- Gives a rubber shaft seal something durable to run on, at the bend joint of a robot's wrist whose body is aluminium.
- Journal of the wrist body: 65.02 mm across, 27 mm long from its shoulder. A ball bearing, 13 mm wide, takes the outer end and leaves 14 mm.
- Seal: 70 × 85 × 8, lying 4 to 12 mm from the shoulder. It is pushed on from the bearing's side, before the bearing.
- Motion: ±130° to and fro, at up to 180°/s; grease inside, scale dust outside.
- Must not creep or leak on the journal between 0 °C and running warmth.
- 400 a year.

Dust caught under a seal's lip would soon groove aluminium, so the lip gets a hard steel track. The sleeve is 14 mm long and fills the space between shoulder and bearing. It is 69.97 mm across for the 70 mm seal.

Its bore is 64.97 mm, a press of 0.05 mm on the journal. At 0 °C aluminium shrinks away from the steel by 65 × 11.5 × 10⁻⁶ × 20 = 0.015 mm, which leaves 0.035 mm of grip; warmth only tightens it. A 0.5 mm chamfer in the bore starts it on the journal.

The end toward the bearing has a 20° cone, 0.6 mm deep, over which the lip rides up. It is 1.65 mm long and ends short of the seal's place.

I turn it from 100Cr6 tube, with an allowance on bore and track, and harden it to 60 HRC. That can move so thin a ring by more than the 0.05 mm of its press, so I then grind the bore to size. The track I plunge-grind to Ra 0.4, since a spiral grinding mark would pump grease past the lip.

CAD program (FreeCAD, mm):

```python
"""Seal sleeve."""

import FreeCAD as App
import Part
from FreeCAD import Vector

LEAD_IN = 0.5
PRESS = 0.03
SEAL_LEAD, LEAD_SLOPE = 2, 2.75  # the cone up which a seal's lip rides: its depth, unless another is given as for this sleeve, and its length as a multiple of that: 20 degrees (DIN 3760)
BEARINGS = {"6913": (65, 90, 13)}  # bore, outside, width (ISO 15)

FORK_SEAL = (70, 85, 8)
SLEEVE_LENGTH = 14


def turned(profile):
    """Revolves corners (radius, height) about the z axis; heights are the frame's own."""
    points = [Vector(r, 0, z) for r, z in profile]
    face = Part.Face(Part.makePolygon(points + points[:1]))
    return face.revolve(Vector(0, 0, 0), Vector(0, 0, 1), 360)


def lead_in(radius, end, way, depth=SEAL_LEAD):
    """The two corners, by rising z, of the cone at a seat's end; way is 1 at the upper end and -1 at the lower."""
    return [(radius, end - way * LEAD_SLOPE * depth), (radius - depth, end)][::way]


SLEEVE_BORE, SLEEVE_TRACK = BEARINGS["6913"][0] - PRESS, FORK_SEAL[0] - PRESS
SEAL_SLEEVE = [(SLEEVE_BORE / 2 + LEAD_IN, 0), (SLEEVE_TRACK / 2, 0), *lead_in(SLEEVE_TRACK / 2, SLEEVE_LENGTH, 1, 0.6), (SLEEVE_BORE / 2, SLEEVE_LENGTH), (SLEEVE_BORE / 2, LEAD_IN)]

result = turned(SEAL_SLEEVE)
Part.show(result)
```
